This panel closes the back of a freezer's machine deck and keeps the deck from leaning sideways under a 900 kg cabinet. We build 3,000 a year. x runs from the middle, plus to the right seen from behind; y from the outer face inward; z from the ground; all in mm.

- Side frames: outer faces x = ±572.8, top z = 530; rear lips 22 wide, at y = 1.2 to 3.2, to weld the panel to.
- Deck floor: its rear flange stands at y = 12 to 15, lower edge z = 91.2.
- A 250 fan blows out through a perforated cover, x -548 to -47, z 92 to 515. Its 4.2 mm tapping screws sit at x = -538, -297.5, -57 and z = 101, 303, 505, except the middle one.
- A pipe at x = -110, y = 90, z = 420 is brazed from behind.
- Electrical fittings to leave free, x/z: 486–524/121–189, 412–468/320–332, 510–526/355–371; air holes 413–501/220–307.
- M6 threads for wall spacers: x = ±538, z = 446.

The panel has to be open for air, pipework and plugs, yet brace the deck. The openings are therefore gathered at the two ends. Between them stays a solid field 485 mm wide over the full height, which carries the sideways load.

The opening for air is 444 × 384 mm, 3.5 times the area of the fan's disc (1,705 / 491 cm²). A torch gets through it to the pipe joint. Around it the cover still overlaps by 19 to 29 mm, enough for its eight screws.

Four smaller windows free the electrical fittings and the air holes. The one at the mains inlet and switch is 94 × 90 mm, so there is room for a plug and a finger.

The lower edge folds in by 15.6 mm and passes under the deck floor's flange, where it is welded. Both ends are welded to the side frames' lips, through which the sideways load comes in. The panel is 1.2 mm DC01, laser-cut, folded once and powder-coated. That is too thin for an M6 thread, so two 8.7 mm holes take clinch nuts for the spacers.

The model, in build123d:

```python
"""Rear panel. Here x is the brief's x, y is its height z, and z points outward from the panel's inner face (the brief's y = 1.2)."""

from build123d import *

X, Y, Z = Vector(1, 0, 0), Vector(0, 1, 0), Vector(0, 0, 1)


def seat(point, out, along=None):
    """A place on a face, with z pointing out of it."""
    return Plane(origin=point, x_dir=along, z_dir=out).location


def upright(y, x=0, z=0):
    """A place whose x and y are the product's x and z."""
    return seat((x, y, z), -Y, X)


def grid(xs, ys):
    return [(x, y) for x in xs for y in ys]


W = 1148
SKIRT, DECK = 90, 530  # lower and upper edge of the deck
SKIN = 1
COVER_T = 1.2
DECK_W = W - 2 * COVER_T
VENT_FIELD = (-520, -76, 111, 495)
VENT_HOLES = [(x, z) for x, z in grid((-538, -297.5, -57), (101, 303, 505)) if (x, z) != (-297.5, 303)]
SPACER_HOLES = grid((-538, 538), [446])  # take wall spacers, which the user fits
REAR_WINDOWS = [(409, 505, 217, 310, 12), (443, 537, 110, 200, 12), (455, 547, 354, 376, 2), (411, 470, 320, 333, 2)]
REAR_AT = upright(COVER_T)
CLINCH_HOLE = 8.7
VENT_SCREWS = [upright(-SKIN, x, z) for x, z in VENT_HOLES]
PILOT_42 = 3.2


def drill(places, d, on=Location(), deep=12):
    """Holes at places of the product, in a piece that stands at on."""
    with Locations(*[on.inverse() * p for p in places]):
        Cylinder(d / 2, 2 * deep, mode=Mode.SUBTRACT)


def window(x0, x1, y0, y1, r=0, grow=0, z=0):
    """A rectangle by its edges, grown all round."""
    with BuildSketch() as sketch:
        with Locations(((x0 + x1) / 2, (y0 + y1) / 2)):
            RectangleRounded(x1 - x0 + 2 * grow, y1 - y0 + 2 * grow, r + grow) if r else Rectangle(x1 - x0 + 2 * grow, y1 - y0 + 2 * grow)
    return sketch.sketch.moved(Pos(Z=z))


def folded(points, t, long, r=None):
    """Sheet bent along y; points (x, z) lie on its middle plane, and the inside radius is one thickness unless given."""
    with BuildPart() as sheet:
        with BuildSketch(Plane.XZ):
            with BuildLine():
                FilletPolyline(*points, radius=(r or t) + t / 2)
            trace(line_width=t)
        extrude(amount=long / 2, both=True)
    return sheet.part


def deck_panel(inward):
    """A panel with its lower edge folded under the base."""
    t = COVER_T
    return folded([(DECK, t / 2), (SKIRT + t / 2, t / 2), (SKIRT + t / 2, t / 2 + inward * 15)], t, DECK_W).rotate(Axis.Z, 90)


with BuildPart() as panel:
    add(deck_panel(-1))
    for plan in [(*VENT_FIELD, 3), *REAR_WINDOWS]:
        extrude(window(*plan), COVER_T, dir=Z, mode=Mode.SUBTRACT)
    drill(VENT_SCREWS, PILOT_42, REAR_AT, 3)
    drill([upright(0, *p) for p in SPACER_HOLES], CLINCH_HOLE, REAR_AT)

result = panel.part
```
